On a walking trainer, each hip's width is locked by two M8 screws that the therapist turns from behind the patient. Your part receives their threads on the patient's side, where no spanner can reach. Forty a year, two per machine.

The screws are 33 mm apart. They pass through a 14 mm thick aluminium slide with a slot 8.5 mm wide, and stand 7.4 mm proud of its front face; that face is the datum. The slide is 60 mm high, with the slot along its middle. The screws are slackened and tightened for each new patient.

The hip drive tries to tip the slide off its seat, which puts about 2.3 kN on each screw. A padded belt passes in front, so nothing may stick out more than 12 mm, and no screw end may show.

Threads that are worked for every patient should be steel, so this is an 8 mm S355 bar, laser-cut, tapped, tumbled and zinc-plated.

Both threads sit in one piece. Each screw then keeps the bar from turning while the other is tightened, and nobody has to hold it from the front.

The thickness comes from the screws: they stand 7.4 mm proud, so 8 mm uses all of that thread and still hides their ends from the belt. The bar is 20 mm wide, which leaves 5.75 mm of bearing on each side of the 8.5 mm slot. Its ends are full half-rounds, 53 mm overall, so no corner faces the padding.

The part in CadQuery (millimetres):

```python
"""Nut bar. Two screws, reached from behind the wearer, draw it against a hip slide"""

import cadquery as cq

CLAMP_XS = (102, 135)
NUT_BAR = (20, 8)

pitch = CLAMP_XS[1] - CLAMP_XS[0]
result = (
    cq.Workplane("XY")
    .slot2D(pitch + NUT_BAR[0], NUT_BAR[0])
    .extrude(NUT_BAR[1])
    .faces(">Z")
    .workplane(origin=(0, 0, NUT_BAR[1]))
    .rarray(pitch, 1, 2, 1)
    .hole(8)
)
```
